- Closes the mouth of a plastic tube socket, holds the parts inside against 84 N outward, and guides a release button. It is fitted once, without tools or glue.
- Datum: the socket's mouth face; depths count inward.
- Socket: acetal, 10 mm outside, 8 mm bore. It has an 8.4 mm groove whose outer flank slopes at 45°, from 1.78 mm deep up to the bore at 1.58 mm. Inward, the groove stays 8.4 mm wide to 1.95 mm deep, then narrows to the bore at 2.55 mm.
- Grip ring: 7.8 mm across, its near face 3.05 mm deep. It needs 0.2 mm to dish, and its teeth begin at 6.5 mm diameter.
- Button: 5.9 mm shank, 6.6 mm barbs. Out, the barbs are caught 1.1 mm deep; pushed in 1.1 mm, its head stops 0.5 mm above the mouth face.
- 40,000 a year.

Being fitted once without tools calls for a snap. A barb 8.35 mm across sits 1.75 mm deep, behind a ramp that starts at 7.8 mm. Going in, it stretches the 8 mm socket by 4.4%, which acetal takes; in the groove the wall relaxes. The barb overlaps the bore by 4.5 mm², but its flat back meets the sloping flank only at its edge, 26 mm round. At 84 N that edge sinks in by about 0.05 mm, until 1.3 mm² bears at acetal's yield of some 65 MPa. The flank slopes, so test the pull-out.

A thin wall with a sharp barb needs metal: C360 brass, turned with barb, bore and catch in one chucking, then nickel plated.

The sleeve goes 2.85 mm deep, which leaves the grip ring its 0.2 mm. Its end touches that ring only outside 6.9 mm, clear of the teeth. The 6.1 mm bore guides the button with 0.2 mm of play and widens to 6.9 mm at 1.1 mm, where the button's barbs catch. The rim, 9.4 mm across and 0.5 mm thick, stops the sleeve on the socket and the button's head on itself.

The model, in OpenSCAD:

```openscad
/* Guide sleeve. Its barb holds it in the socket against the air and a pull on the tube; z = 0 is the underside of its rim, on the socket's mouth face, and z points outward.
SOCKET_END, BACK_RING_AT and GRIPPER_AT count outward from a point 16.3 mm inside that face. */

$fn = 96;

LEAD_IN = 0.3;
SOCKET_END = 16.3;
SLEEVE_SEAT_D = 8;
BACK_RING_AT = 10.5;
BACK_RING_LENGTH = 2.6;
GRIPPER_AT = BACK_RING_AT + BACK_RING_LENGTH;
GRIPPER_ROOM = 0.35;
SLEEVE_LENGTH = SOCKET_END - GRIPPER_AT - GRIPPER_ROOM;
SLEEVE_END_D = 7.8;
// it snaps into the socket's groove, and leaves the wall unstrained
SLEEVE_BARB_D = 8.35;
SLEEVE_BARB_AT = 1.75;
SLEEVE_BARB_LAND = 0.2;
SLEEVE_RIM_D = 9.4;
SLEEVE_RIM = 0.5;
SLEEVE_BORE = 6.1;
SLEEVE_RECESS_D = 6.9;
SLEEVE_CATCH = 1.1;

// The half section of a round piece, from [diameter, z] corners.
module half_section(corners) {
    polygon([for (c = corners) [c[0] / 2, c[1]]]);
}

// The barb round the guide sleeve, from the sleeve's inner end to the barb's edge, as [diameter, z].
function sleeve_barb() = [
    [SLEEVE_END_D, -SLEEVE_LENGTH],
    [SLEEVE_BARB_D, -SLEEVE_BARB_AT - SLEEVE_BARB_LAND],
    [SLEEVE_BARB_D, -SLEEVE_BARB_AT]
];

module sleeve() {
    rotate_extrude()
        half_section(concat(
            sleeve_barb(),
            [
                [SLEEVE_SEAT_D, -SLEEVE_BARB_AT],
                [SLEEVE_SEAT_D, 0],
                // rim
                [SLEEVE_RIM_D, 0],
                [SLEEVE_RIM_D, SLEEVE_RIM],
                // bore, with its lead-in
                [SLEEVE_BORE + 2 * LEAD_IN, SLEEVE_RIM],
                [SLEEVE_BORE, SLEEVE_RIM - LEAD_IN],
                [SLEEVE_BORE, -SLEEVE_CATCH],
                // recess
                [SLEEVE_RECESS_D, -SLEEVE_CATCH],
                [SLEEVE_RECESS_D, -SLEEVE_LENGTH]
            ]
        ));
}

sleeve();
```
